- Closes the gear room on the outer side of a robot's wrist; the gears are fitted and greased through this opening.
- Datum: bend axis at the housing's flat face; x toward the hand, z up; mm.
- The housing has a 104 bore and eight M4 threads on a 115 circle, the first on the x axis. Its nose is about 125 across. Toward the forearm the flat face ends at x = -68, at a step up to 4 high.
- The nearest turning part is 10 inside the face.
- Two pinions mesh between x = -52 and -13, at z = ±22. Fresh grease should arrive there, through an M6 nipple.
- The first filling needs a larger opening, M12, well away from the nipple.
- Abrasive dust outside, grease inside, no other load.
- 1,500 a year.

The cover needs a spigot, two thicknesses and two threads, so it is milled from 6061 plate. Cut sheet couldn't locate itself, and a casting would still need both faces machined.

A spigot 103.9 mm across and 3 mm long centres it in the bore, with 7 mm left to the nearest turning part. The rim is 6 mm thick, enough under M4 heads. It is bedded in liquid sealant, which keeps the grease in and the dust out. The middle is 10 mm thick. With the spigot that gives 13 mm of metal for the M12 and M6 threads.

The nipple sits at x = -26, z = 4, between the two pinions, so new grease reaches the teeth first. The M12 plug is at x = 8, z = 40, and its hole serves the first filling.

The outline is round with a radius of 62 mm and runs out to a straight tail toward the forearm. The tail ends 1 mm short of the step. Tumbling breaks the edges before painting.

The model, in CadQuery:

```python
"""Wrist cover. Origin and x are the brief's; y here is the brief's z, and z points out of the housing."""

import math
import cadquery as cq

LEAD = 0.5
WIDE_PLAY = 0.1
CLEAR = {3: 3.4, 4: 4.5, 5: 5.5, 6: 6.6, 8: 9, 10: 11, 12: 13.5, 16: 18}


def polar(r, angle):
    return r * math.cos(math.radians(angle)), r * math.sin(math.radians(angle))


LID_T, LID_RIM, LID_SPIGOT, LID_PLUG, LID_NIPPLE = 10, 6, 3, (8, 40), (-26, 4)
LID_R, LID_TAIL = 62, (-67, 28)


def lid_outline():
    """Round, and drawn out to a straight tail toward the forearm."""
    tangent = math.degrees(math.atan2(LID_TAIL[1], LID_TAIL[0]) - math.acos(LID_R / math.hypot(*LID_TAIL)))
    return (
        cq.Workplane("XY")
        .moveTo(*polar(LID_R, -tangent))
        .threePointArc((LID_R, 0), polar(LID_R, tangent))
        .lineTo(*LID_TAIL)
        .lineTo(LID_TAIL[0], -LID_TAIL[1])
        .close()
    )


outside = (
    cq.Workplane("XY", origin=(0, 0, LID_RIM))
    .circle(104 / 2)
    .extrude(LID_T - LID_RIM)
    .faces(">Z")
    .edges()
    .chamfer(LEAD)
)
inside = (
    cq.Workplane("XY")
    .circle((104 - WIDE_PLAY) / 2)
    .extrude(-LID_SPIGOT)
    .faces("<Z")
    .edges()
    .chamfer(LEAD)
)

result = (
    lid_outline()
    .extrude(LID_RIM)
    .union(outside)
    .union(inside)
    .faces(">Z")
    .workplane(origin=(0, 0, LID_T))
    .polarArray(115 / 2, 0, 360, 8)
    .hole(CLEAR[4])
    .pushPoints([LID_PLUG])
    .hole(12)
    .pushPoints([LID_NIPPLE])
    .hole(6)
)
```
